- A narrow cover for the column between furnace and air quench, on the side away from the operator.
- Datum, seen from outside: left seam x 0, outer face y 0 (inward positive), floor z 0. The right seam is at x 105.
- The column fills x 15 to 75, y 95 to 155.
- To the left, above the base panels, stands a quench guard whose face is at y 110.
- To the right, the furnace's base panel has a shoulder up to z 1,070 that runs in to y 160. Base panels are notched to z 945 for the post.
- Hood panels meet both seams. Ribs there have M6 threads at z 1,670 and 2,050, and each screw, with a head 20 wide, holds both sheets. The left panel has an ear at 1,670 and a notch at 2,050, the right one the other way round.
- Roof beams end at z 2,133.
- It carries nothing; 20 a year.

Each side of this post ends against something different, so its two cheeks differ. The left one is 109 deep and stops 1 in front of the quench guard. The right one is 160 deep, and so closes the whole notch in the furnace panel's shoulder.

It is one channel of 2 mm DC01, laser-cut, folded and powder-coated, 102 wide so that 1.5 is free at each seam. It stands from 946 to a folded cap at 2,140, over the roof beams.

Where the hood panels begin to lie on the ribs, from about 1,640 upward, the cheeks are cut away and the face runs flat to its edges. There each edge has one ear with a 6.6 hole and one notch: the ear is at 2,050 on the left and at 1,670 on the right. Two screws a side are enough for a cover without load.

The model, in OpenSCAD:

```openscad
// Far middle post.
// A channel round a column. Below the hood it has a cheek on each side: QUENCH_CHEEK deep on the left, FURNACE_CHEEK on the right.

$fn = 96;

HEIGHT = 2140;
CLEAR_M6 = 6.6;  // clearance hole
SHEET = 2;
BEND = 2;  // inside radius of a fold
SEAM = 3;  // gap between two panels
POST_FOOT = 946;
HOOD_RIB_Z = [1650, 2070];
MIDDLE_POST_X = [7925, 8030];
POST_DEPTH = 165;
FURNACE_CHEEK = 160;
QUENCH_CHEEK = 109;
FAR_HOOD_SCREWS_Z = [1670, 2050];
EAR_D = 13;

width = MIDDLE_POST_X[1] - MIDDLE_POST_X[0];
top = HEIGHT - 2 * SHEET;
edges = [SEAM / 2, width - SEAM / 2];
above = HOOD_RIB_Z[0] - 10;  // the cheeks end below this height
eps = 0.01;

// Under each screw head one panel has an ear with the hole and its neighbour a notch, in turn.
ears = [[0, FAR_HOOD_SCREWS_Z[1]], [width, FAR_HOOD_SCREWS_Z[0]]];
notches = [[0, FAR_HOOD_SCREWS_Z[0]], [width, FAR_HOOD_SCREWS_Z[1]]];

module rounded(size, r) {
    offset(r = r) offset(delta = -r) square(size);
}

// A closed loop of sheet with rounded folds.
module sheet_loop(size) {
    difference() {
        rounded(size, BEND + SHEET);
        translate([SHEET, SHEET])
            rounded([size[0] - 2 * SHEET, size[1] - 2 * SHEET], BEND);
    }
}

module channel_section() {
    intersection() {
        translate([edges[0], 0])
            sheet_loop([edges[1] - edges[0], POST_DEPTH + 20]);
        union() {
            square([width, QUENCH_CHEEK]);
            translate([width / 2, 0]) square([width / 2, FURNACE_CHEEK]);
        }
    }
}

// Top flange with its lip, in y and z.
module flange_section() {
    intersection() {
        translate([0, HEIGHT - 40]) sheet_loop([POST_DEPTH + 20, 40]);
        translate([0, top - 5]) square([POST_DEPTH, HEIGHT - top + 5]);
    }
}

module boss(d, points, length) {
    for (p = points)
        translate([p[0], 0, p[1]])
            rotate([-90, 0, 0]) cylinder(d = d, h = length);
}

module drill(d, points) {
    translate([0, -eps, 0]) boss(d, points, SHEET + 2 * eps);
}

module channel() {
    difference() {
        translate([0, 0, POST_FOOT])
            linear_extrude(top - POST_FOOT) channel_section();
        // cheeks and their folds stop below the hood
        for (x = [edges[0] - 1, edges[1] - 5])
            translate([x, -1, above - SHEET])
                cube([6, POST_DEPTH + 2, top - above + SHEET + 1]);
    }
}

difference() {
    union() {
        channel();
        // flat face between the seams
        translate([edges[0], 0, above])
            cube([edges[1] - edges[0], SHEET, top - above]);
        translate([edges[0] + 5, 0, 0])
            rotate([90, 0, 90])
                linear_extrude(edges[1] - edges[0] - 10) flange_section();
        boss(EAR_D, ears, SHEET);
    }
    drill(CLEAR_M6, ears);
    drill(EAR_D + 1, notches);
}
```
